Inside a relay, a small lamp board has to stand above the iron yoke, clear of the return spring that works beside it. The pillar holds it there. Sizes count from the yoke's top face and the centre of a slot in it.

- Slot: 3.0 front to back, 1.8 wide, corner radius 0.5, through 1.8 mm of iron. Below the yoke there is 1.5 mm of room before the coil. The coil's insulating liner, slid in from the front once the pillar is fixed, passes 0.9 below the iron.
- Board: 0.8 thick, underside 3.9 above the yoke, with two 1.2 holes on the slot's centreline, 0.2 and 4.7 behind its centre.
- Spring: 3.0 diameter, running front to back, its axis 3.7 to one side.
- Cover's roof: 5.9 above the yoke.
- The board must not turn or lift. It weighs next to nothing, but the yoke gets hot from a coil at about 105 °C.
- V-0, insulating; 1,000,000 a year.

The board's load is tiny, so the fixing matters more than strength. I mould the pillar in PBT-GF30 V0, which insulates, stands the heat and can be heat staked at both ends without screws.

It is a plain wall 1.8 thick, 7.4 long and 3.9 high, set along the slot. Its side stays 1.3 mm from the spring. It reaches 5.5 behind the slot's centre, so it supports the board under both holes.

Below, an oblong tenon, 3.0 by 1.8, fills the slot and can't turn in it. Its end is staked to a head 0.4 thick that laps the iron by 0.4 all round, so the liner slides in beneath it with 0.5 to spare.

Above, two 1.2 pegs, 4.5 apart, fix the board's position and angle. Their heads, 2.0 across, end 5.1 above the yoke, 0.8 under the roof. The wall's thickness lies along the pull, so the tool is a simple one.

The part in OpenSCAD (millimetres):

```openscad
// Pillar. z = 0 is the yoke's top face and +x the front; the slot's centre is at x = -1.5, y = 3.7, and the spring's axis at y = 0.

$fn = 96;

WALL = 0.8;
STAKE_H = 0.4;
YOKE_T = 1.8;
YOKE_TOP = 33.5;
PILLAR_X = -1.5;
PILLAR_Y = 3.7;
PILLAR_L = 7.0;
TENON_L = 3.0;
BOARD_Z = 37.4;
BOARD_T = 0.8;
BOARD_PEG = 1.2;
BOARD_PEGS = [[-1.7, PILLAR_Y], [-6.2, PILLAR_Y]];
TENON_R = 0.5;
eps = 0.01;

staked = true;

top = BOARD_Z - YOKE_TOP;
front = PILLAR_X + TENON_L / 2;

function rect_area(w, h, r) = w * h - (4 - PI) * r * r;

module centred(w, h, r) {
    hull()
        for (x = [-1, 1], y = [-1, 1])
            translate([x * (w / 2 - r), y * (h / 2 - r)])
                circle(r);
}

module tenon(more = 0) {
    translate([PILLAR_X, PILLAR_Y])
        centred(TENON_L + more, YOKE_T + more, TENON_R);
}

module pegs(more = 0) {
    for (at = BOARD_PEGS)
        translate(at)
            circle(d = BOARD_PEG + more);
}

// Shank (first child) through the grip, with its head (second child) beyond;
// unstaked, the shank is longer by the volume of the head
module stake(grip, area_ratio) {
    translate([0, 0, -eps])
        linear_extrude(grip + eps + (staked ? eps : STAKE_H * area_ratio))
            children(0);
    if (staked)
        translate([0, 0, grip])
            linear_extrude(STAKE_H)
                children(1);
}

// Carries the lamp board on two pegs and stands in the yoke by an oblong tenon; all three are heat staked
module pillar() {
    translate([front - PILLAR_L, PILLAR_Y - YOKE_T / 2, 0])
        cube([PILLAR_L + 0.4, YOKE_T, top]);

    mirror([0, 0, 1])
        stake(YOKE_T, rect_area(TENON_L + WALL, YOKE_T + WALL, TENON_R)
                      / rect_area(TENON_L, YOKE_T, TENON_R)) {
            tenon();
            tenon(WALL);
        }

    translate([0, 0, top])
        stake(BOARD_T, pow((BOARD_PEG + WALL) / BOARD_PEG, 2)) {
            pegs();
            pegs(WALL);
        }
}

pillar();
```
